- Carries the push of two pistons out through a slotted tube to a load on top: 393 N, 29 kg. 6000 yearly.
- Heights from the base plate, lengths from the part's middle.
- Pistons in a 25 mm bore, axis 20 high, push at ±30; their plugs are 13.95 diameter, 14 long.
- Slot 4.4 wide. The tube's top slopes from 37 high near the slot to 38.5 at 18.4 out.
- Guide strips, 5.5 wide, run 10.5 to 16 out. Edge wipers run 19.1 out.
- A seal belt passes between the pistons at 23.4 to 27.1 high: 9.2 wide at the bottom, 6.4 from 24.7 up.
- A dust band 14.6 wide climbs at 12° to 44.9 high, over a roller 6 x 7 on a 3 x 12 pin.
- Load plate: four M5 on 60 (lengthwise) x 30. End covers: M4 at 15.5 out, 46.7 high.
- A 3 mm spring pin crosses barrel and plug at ±23, 18.8 high. Under the axis, a wear ring's lug, 2.8 wide and 1.5 long, keys into each end of the barrel.
- A separator on each end of the neck parts belt and band. Its peg, 2 x 4, sits 36.5 high.
- Floating bracket: M5 in each side at mid-length, 46.7 high, with a 10 x 2 counterbore. A sheet cover slides into the top, in a seat 19 wide at the mouth and 3.8 deep.
- Room: 60 high, 60 wide.

Barrel, neck and table could be three parts, but then screws in a 4 mm gap would carry every stroke. One 6063-T6 extrusion avoids them; milling then shortens the barrel and neck to 60 mm under a 98 mm table.

The 23.5 mm barrel clears the bore by 0.75 a side. It is bored 14 for the piston plugs, with a keyway above for the belt. Each piston pushes on about 49 mm² of its end, 8 MPa. The neck is 3.6 wide, 0.4 clear of the slot each side, and shears at only 393 / (3.6 x 60) = 1.8 MPa.

A 15.4 mm channel takes the band. Its floor falls at 9° from the roller to stay under it, and thins to 1.1 mm at the neck's ends and 0.6 under the roller's well. That is acceptable because the load screws, 15 out, stand almost over the guide strips, so little bending crosses the floor.

Strip and wiper grooves come with the extrusion. The top is 54 high and 42 wide.

The model, in build123d:

```python
"""Yoke 25."""

from collections import namedtuple
from math import cos, radians, sqrt, tan
from types import SimpleNamespace
from build123d import *

Thread = namedtuple("Thread", "d pitch drill")
M3, M4, M5, M6 = Thread(3, 0.5, 2.5), Thread(4, 0.7, 3.3), Thread(5, 0.8, 4.2), Thread(6, 1, 5)
M2_5 = Thread(2.5, 0.45, 2.05)
RP_8, RP_16 = Thread(9.73, 0.907, 8.6), Thread(7.72, 0.907, 6.6)
SIZES = dict(
    bore=(25, 16),
    axis_z=(20, 14),
    dead_length=(220, 160),  # overall length less the stroke
    # Tube
    tube_w=(46, 32),
    tube_h=(38.5, 26),
    tube_floor=(0.8, 0.5),  # the tube clears the mounting face
    sole=((5, 14, 1.2), (3.5, 9.7, 0.8)),  # relief in the underside: from x, to x, depth
    foot_groove=((4, 3), (2.8, 2.2)),  # for side supports: lower edge, depth
    switch_groove=((21.5, 4.2, 3), (14.6, 4.2, 3)),  # for 4 mm round switches: height, diameter, mouth
    lead_groove=((15, 4.2, 3), (10, 2.4, 1.8)),
    shoulder=((26, 29.5), (18.2, 19.2)),  # height at the side and at the waist
    flange_w=(40, 28),
    flange_edge=(2.5, 1.5),
    undercut=(3, 2),  # 45 degree face for the adjuster's clamps
    land=(1.6, 1.5),
    recess_w=(15.4, 9.4),
    seat_z=(36.3, 24.4),  # the dust band lies here
    magnet_strip=((3, 1.2), (1.8, 1)),
    slot_w=(4.4, 3.4),
    slot_step=((3.2, 0.4, 1.5), (2.45, 0.2, 0.8)),  # half width, foot and roof above the bore
    slot_lead=((0.2, 0.5), (0.15, 0.3)),  # leads the belt's legs into the slot: width, height
    passage=((14.5, 10, 4.5), (9.5, 6.8, 3)),  # x, z, diameter
    tie_thread=(M4, M3),
    tie_length=(35, 25),
    tie_top=((13, 32), (9, 21.3)),
    tie_bottom_z=(4.3, 3.2),
    # Seal belt and dust band
    belt_w=(9.2, 6.6),
    belt_web=((1.6, 2), (1, 1.3)),  # thickness at the legs and at its crown
    belt_h=(2.8, 1.6),
    belt_leg=(0.8, 0.6),
    leg_tip=((0.3, 0.5), (0.3, 0.35)),  # taper: width, height
    belt_wave=((-8.2, 20, 25, 57), (-5.4, 20, 16, 42.5)),  # rise, angle, radius, reach
    band_w=(14.6, 8.6),
    band_wave=((8.6, 12, 50), (6, 12, 40)),  # rise, angle, radius
    band_tuck=(11, 9),  # length inside each head cover
    # Head cover
    cover_l=(30, 20),
    cover_w=(53, 37),
    cover_h=(39, 27),
    crown_h=(40.5, 28),
    crown_w=(26, 16),
    mount_x=(21, 15),
    mount_in=(7, 3.5),
    mount_d=(5.6, 3.5),
    mount_sink=((9, 5.5), (6, 3.5)),
    foot_thread=((M6, 9.5, 5), (M5, 10, 16.5)),  # mounting from below: thread, depth, y
    set_screw=((M3, 4), (M2_5, 3)),  # thread, length
    band_screw=((5.5, 5), (2.5, 5)),  # x, y
    belt_screws=((17, 25), (15,)),
    spigot_l=(9, 7),
    tunnel_drop=(1.2, 0.9),  # floor of the belt's tunnel under the top of the bore
    port=((RP_8, 7.5), (M5, 5)),  # thread, depth
    bottom_port=((RP_16, 7.5), (M5, 5)),
    port_y=(14, 10.3),
    port_z=((26, 9), (18, 6)),  # this end's chamber, the far chamber: fittings with 14 and 10 mm hexagons turn side by side
    gallery_z=(20, 15.5),
    end_port_x=(12, 8.5),
    bottom_port_x=(9, 6.5),
    duct_d=(4, 2.5),
    passage_ring=((5, 1.2), (3, 1)),
    pockets=(  # face, cover, two centres (x toward the ports, z or y), width, depth
        [("end", "both", (-12, 9), (-12, 22.5), 7.5, 10.5), ("end", "near", (11.5, 20), (12, 22.6), 7.5, 12), ("end", "far", (12, 9), (12, 22.5), 7.5, 12),
         ("end", "near", (-3, 11.2), (3, 11.2), 3.6, 18), ("end", "far", (-3, 11.2), (0.5, 11.2), 3.6, 18), ("end", "near", (10.5, 18), (14.3, 18), 4.4, 20),
         ("base", "both", (-20.5, 13.5), (-20.5, 14.5), 7, 31), ("base", "both", (-12, 5.2), (-8.6, 5.2), 6, 24),
         ("base", "near", (7, 4.6), (7, 7), 5.8, 15), ("base", "far", (7, 4.5), (7.5, 13), 5.8, 15), ("base", "far", (8, 11), (8, 13), 4.6, 19.5), ("base", "far", (21.2, 13), (21.2, 15), 6, 19),
         ("seat", "both", (12.3, 31.2), (14, 32.2), 6, 12), ("seat", "both", (-12.3, 31.2), (-14, 32.2), 6, 12), ("seat", "both", (17, 26.2), (18, 26.2), 4, 7),
         ("seat", "both", (17.8, 36.3), (18.3, 36.3), 2.4, 11), ("seat", "both", (-17.8, 36.3), (-18.3, 36.3), 2.4, 11), ("seat", "both", (-19, 17.5), (-18.5, 25), 6, 8),
         ("spigot", "both", (5.4, 25.2), (4.6, 25.9), 3.6, 15), ("spigot", "both", (-0.5, 12.5), (0.5, 12.5), 3.6, 15)],
        [("end", "both", (-8, 6), (-8, 14), 5.5, 5.5), ("end", "near", (7.2, 14.6), (8.2, 14.6), 4.4, 6.5), ("end", "far", (8, 6), (8, 14), 5.5, 6.4),
         ("base", "both", (-13.8, 4.5), (-13.8, 9.5), 5, 20), ("base", "both", (-7.5, 3.8), (-5.4, 3.8), 4.2, 16), ("base", "both", (5, 3.6), (5, 6), 3.6, 10),
         ("base", "far", (14.4, 4), (14.4, 9.5), 4.2, 9.5), ("end", "both", (-1.5, 9.5), (1.5, 9.5), 3.4, 10)]),
    # Air cushion
    boss_d=(8, 6),
    boss_bore=(4.2, 2.4),
    boss_l=(21, 17),
    boss_root=(9, 7.5),
    boss_ring=((5.8, 0.9), (3.8, 0.9)),
    bleed=((8, 2, 5), (5, 1.2, 2.8)),  # x, diameter, and the spot face that lets air past the piston's land
    needle_y=(4.5, 4),
    needle_body=((2.2, 7), (2, 5.6)),  # depths under the cover's side face
    needle_thread_end=(14, 11),
    needle_cone=((18.2, 23), (12, 16.5)),
    needle_seat=((20.5, 2), (14.6, 1.5)),  # depth, diameter
    # Table and yoke
    table_l=(110, 80),
    table_w=(42, 30),
    table_h=(54, 37),
    table_gap=(1, 0.8),
    load_holes=((30, 60, M5, 9), (20, 40, M4, 6)),
    bracket_hole=((46.7, M5, 9, 10, 2), (32.5, M4, 5, 6.5, 1)),  # floating bracket: height, thread, depth, counterbore
    top_cover_w=(19, 13),
    top_cover_h=(3.8, 3),
    channel_floor=(43.5, 29.2),
    neck_w=(3.6, 2.7),
    barrel=((23.5, 14, 60), (15, 8.5, 42)),  # outside, bore, length
    bearing=((10.5, 16, 40.6), (6.6, 10.4, 27.9)),  # from x, to x, top
    wiper_x=(19.1, 13.1),
    roller=((6, 7), (4, 4)),
    roller_pin=((3, 12), (1.5, 6)),
    separator_l=(11, 8),
    peg=((36.5, 2, 4), (24.3, 1.5, 3)),  # height, diameter, length
    # Piston
    head_l=(9, 7),
    stem_d=(18, 11.3),
    plug_l=(14, 10),
    cross_pin=((3, 22, 1.2), (2, 14, 1)),  # diameter, length, drop under the axis
    piston_seal=((19, 3.2), (12, 2.5)),  # bore, width
    cushion_seal=((12, 3), (9, 2.3)),  # outside, width
    wear_land=(7, 5.5),
    wear_lug=((3, 2), (3, 1.5)),  # keys the wear ring to the barrel: width, length
    magnet=((7, 6, 1.5), (5, 4, 1)),  # length, width, thickness
    # Table end cover
    end_screw=((15.5, 46.7, M4, 12), (11, 32.2, M3, 10)),
    end_sink=((9.3, 3), (6.2, 2)),
    spacer_d=(6, 4.6),
    centre_hole=(6, 4.3),
    key=((5, 20, 3), (4, 14, 4)),  # height, length, thickness
    scraper_ears=((18.4, 39.4, 42.4), (12, 26.8, 28.6)),  # width, underside, top
)
B25, B16 = (SimpleNamespace(**{name: pair[k] for name, pair in SIZES.items()}) for k in (0, 1))
OVERTRAVEL = 0.4  # at each end: the stroke's tolerance is +1.8/0
TOP_SLOPE = 8  # the tube's top faces fall toward the slot
SHEET_FLARE = 10
END_COVER_T = 6
DRILL_POINT = 140
SEAL_LEAD = 30  # degrees to the axis, at each mouth that a seal or bead passes
RAMP_ANGLE, RAMP_GAP = 9, 0.5  # the channel's floor stays under the band, whether that is taut or slack
ROOF_GAP = 1.3
PLAY = 0.1  # on each side of a moulded piece
GROOVE_PLAY = 0.15  # on each side of a side scraper
WIPER = (0.8, 1.8, 0.4, 1.4)  # side scraper: width of blade and head, foot and top of the head over the table's lower edge
WIPER_DROP = 0.1
WIPER_LIFT = 0.4
CAP_HEADS = {3: (5.5, 3, 2.5), 4: (7, 4, 3)}  # ISO 4762: diameter, height, key
for s in (B25, B16):
    s.radius = s.bore / 2
    s.bore_top = s.axis_z + s.radius
    s.lip_z = s.axis_z + sqrt(s.radius**2 - (s.belt_w / 2) ** 2)
    s.land_x = s.flange_w / 2 - s.land
    s.spigot_d = s.bore - 0.1
    s.piston_face = s.dead_length / 2 - s.cover_l - s.spigot_l - OVERTRAVEL
    s.head_back = s.piston_face - s.head_l
    s.yoke_l = s.table_l - 2 * END_COVER_T
    s.neck_end = s.barrel[2] / 2
    s.pin_y = s.neck_end - s.plug_l / 2
    s.roller_z = s.seat_z + s.band_wave[0] - s.roller[0] / 2
    s.ties = [(-s.tie_top[0], s.tie_top[1]), s.tie_top, (0, s.tie_bottom_z)]
    s.tie_sink = (CAP_HEADS[s.tie_thread.d][0] + 0.5, CAP_HEADS[s.tie_thread.d][1] + 0.4)
    s.duct_z = s.port_z[0] - (s.port[0].drill - s.duct_d) / 2 + 0.1
    s.magnet_y = s.head_back - s.magnet[0] / 2 - PLAY
    s.waist_r = s.radius - 0.55
Drilling = namedtuple("Drilling", "at way d depth kind thread", defaults=("drill", None))
DOWN = (0, 0, -1)
LOW = (Align.CENTER, Align.CENTER, Align.MIN)
HIGH = (Align.CENTER, Align.CENTER, Align.MAX)


def slope(degrees):
    return tan(radians(degrees))


def both_sides(half):
    return [*half, *((-x, z) for x, z in reversed(half) if x)]


def across(y=0):
    """The cross-section plane at y: its sketches read (x, z)."""
    return Plane.XZ.offset(-y)


def top_z(s, x):
    """Height of the tube's top face."""
    return s.tube_h - (s.land_x - min(max(x, s.recess_w / 2), s.land_x)) * slope(TOP_SLOPE)


def band_corners(s):
    """Where the band's slopes meet its level runs (knee, from the table's centre), and each other (apex, over its seat)."""
    rise, angle, radius = s.band_wave
    apex = rise + radius * (1 / cos(radians(angle)) - 1)
    return apex / slope(angle), apex


def band_z(s, y):
    """Height of the band's straight slope."""
    return s.seat_z + (band_corners(s)[0] - y) * slope(s.band_wave[1])


def tapped(at, way, thread, depth, drilled=None, kind="drill"):
    return [Drilling(at, way, thread.drill, drilled or depth + 2 * thread.pitch, kind), Drilling(at, way, thread.d, depth, "tap", thread)]


def bore_out(drillings):
    """Takes holes out of the piece that is being built; a "sink" is a 90 degree countersink, and a "lead" the slimmer one for a seal."""
    for hole in drillings:
        with Locations(Plane(origin=hole.at, z_dir=hole.way)):
            if hole.kind in ("sink", "lead"):
                Cone(hole.d / 2, hole.d / 2 - hole.depth * slope(45 if hole.kind == "sink" else SEAL_LEAD), hole.depth, align=LOW, mode=Mode.SUBTRACT)
            else:
                point = hole.d / 2 / slope(DRILL_POINT / 2) if hole.kind == "drill" else 0
                add(Solid.revolve(Face(Wire.make_polygon([(0, 0, 0), (hole.d / 2, 0, 0), (hole.d / 2, 0, hole.depth), (0, 0, hole.depth + point)])), 360, Axis.Z), mode=Mode.SUBTRACT)


def outline(points, plane=Plane.XY, radius=0):
    with BuildSketch(plane) as sketch:
        with BuildLine():
            FilletPolyline(*points, radius=radius, close=True) if radius else Polyline(*points, close=True)
        make_face()
    return sketch.sketch


def bearing_outline(s, play=0):
    x0, x1, top = s.bearing
    return [(x0 - play, top_z(s, x0) + 0.03), (x1 + play, top_z(s, x1) + 0.03), (x1 + 0.6 + play, top), (x0 - 0.6 - play, top)]


def wiper_outline(s, groove=False):
    """The side scraper floats in its groove: it lies on the tube by its own weight, and takes none of the table's load."""
    (blade, head, foot, top), low = WIPER, s.tube_h + s.table_gap
    play, drop, lift = (GROOVE_PLAY, WIPER_DROP, WIPER_LIFT) if groove else (0, 0, 0)
    neck = low + foot + play - drop
    half = [(blade / 2 + play, s.tube_h + 0.03), (blade / 2 + play, neck), (head / 2 + play, neck + (head - blade) / 2), (head / 2 + play, low + top + lift)]
    return [(s.wiper_x + x, z) for x, z in both_sides(half)]


def belt_way(s):
    """The belt's ribs and legs pass through this keyway in the barrel's bore."""
    dip = s.bore_top + s.belt_wave[0]
    side = s.slot_step[0] + 0.4
    return both_sides([(side, s.axis_z), (side, dip + s.belt_h), (s.slot_w / 2, dip + s.belt_h + ROOF_GAP)])


def table_outline(s, belly):
    """Right half, from the belly round to the top edge."""
    side, low = s.table_w / 2, s.tube_h + s.table_gap
    return [(s.recess_w / 2, belly), (s.land_x, low), (side, low), (side, s.table_h - 0.4), (side - 0.4, s.table_h)]


def yoke_section(s, boring=0):
    belly, ledge, channel = top_z(s, 0) + s.table_gap, s.table_h - s.top_cover_h, s.recess_w / 2
    mouth = s.top_cover_w / 2
    half = [(s.neck_w / 2, s.axis_z), (s.neck_w / 2, belly), *table_outline(s, belly), (mouth, s.table_h), (mouth + s.top_cover_h * slope(SHEET_FLARE), ledge),
            (channel, ledge), (channel, s.channel_floor)]
    with BuildSketch() as section:
        add(outline(both_sides(half)))
        with Locations((0, s.axis_z)):
            Circle(s.barrel[0] / 2)
            Circle(s.barrel[1] / 2 - boring, mode=Mode.SUBTRACT)
        add(outline(belt_way(s)), mode=Mode.SUBTRACT)
        for groove in (bearing_outline(s, PLAY), wiper_outline(s, groove=True)):
            add([outline(groove), outline([(-x, z) for x, z in reversed(groove)])], mode=Mode.SUBTRACT)
    return section.sketch


def ramp_z(s, y):
    """The channel's floor falls away under the band, from the roller to the separator."""
    return band_z(s, s.neck_end) - RAMP_GAP + (s.neck_end - y) * slope(RAMP_ANGLE)


def roller_pockets(s):
    """(across, along, floor, corner radius) of the roller's well and of the pin's bed."""
    (d, width), (pin_d, pin_l) = s.roller, s.roller_pin
    return (width + 0.4, d + pin_d, s.roller_z - d / 2 - 0.3, pin_d / 2 + 0.2), (pin_l + pin_d, pin_d, s.roller_z - pin_d / 2, pin_d / 2)


def yoke_holes(s):
    holes = []
    pitch_x, pitch_y, load_thread, load_depth = s.load_holes
    screw_x, screw_z, end_thread, screw_l = s.end_screw
    bracket_z, bracket_thread, bracket_depth, sink_d, sink_depth = s.bracket_hole
    for a in (1, -1):
        for b in (1, -1):
            at = (a * pitch_x / 2, b * pitch_y / 2, s.table_h)
            holes += [*tapped(at, DOWN, load_thread, load_depth), Drilling(at, DOWN, load_thread.d + 0.5, 0.4, "sink")]
            holes += tapped((b * screw_x, a * s.yoke_l / 2, screw_z), (0, -a, 0), end_thread, screw_l - 2.5)
        at, way, depth = (a * s.table_w / 2, 0, bracket_z), (-a, 0, 0), bracket_depth + sink_depth
        through = (s.table_w - s.recess_w) / 2 + 0.5 if s is B25 else None
        holes += [Drilling(at, way, sink_d, sink_depth, "flat"), *tapped(at, way, bracket_thread, depth, through)]
        holes += [Drilling((0, a * s.neck_end, s.peg[0]), (0, -a, 0), s.peg[1], s.peg[2] + 0.5),
                  Drilling((0, a * s.neck_end, s.axis_z), (0, -a, 0), s.barrel[1] + 0.6, 0.6, "sink"),
                  Drilling((s.barrel[0] / 2, a * s.pin_y, s.axis_z - s.cross_pin[2]), (-1, 0, 0), s.cross_pin[0], s.barrel[0] + 0.5)]
    return holes


s = B25

end, belly = s.yoke_l / 2, top_z(s, 0) + s.table_gap
with BuildPart() as yoke:
    extrude(across() * yoke_section(s), end, both=True)
    for way in (1, -1):
        # Barrel, neck and channel floor are shorter than the table
        extrude(outline(both_sides([(s.barrel[0], 0), (s.barrel[0], belly - 1), (s.recess_w / 2, belly - 1), (s.recess_w / 2, s.channel_floor + 1)]), across(way * s.neck_end)),
                end, dir=(0, way, 0), mode=Mode.SUBTRACT)
        ramp = [(way * y, z) for y, z in ((s.neck_end, ramp_z(s, s.neck_end)), (s.neck_end, ramp_z(s, 0)), (0, ramp_z(s, 0)))]
        extrude(outline(ramp, Plane.YZ), s.recess_w / 2, both=True, mode=Mode.SUBTRACT)
        with Locations((0, way * s.neck_end, s.axis_z)):  # notch for the wear ring's lug
            Box(s.wear_lug[0], 2 * s.wear_lug[1], s.barrel[0], align=HIGH, mode=Mode.SUBTRACT)
    well, bed = roller_pockets(s)
    with BuildSketch(Plane.XY.offset(well[2])):
        RectangleRounded(well[0], well[1], well[3])
    extrude(amount=s.roller[0], mode=Mode.SUBTRACT)
    with BuildSketch(Plane.XY.offset(bed[2])):
        SlotOverall(bed[0], bed[1])
    extrude(amount=s.roller[0], mode=Mode.SUBTRACT)
    bore_out(yoke_holes(s))

result = yoke.part
```
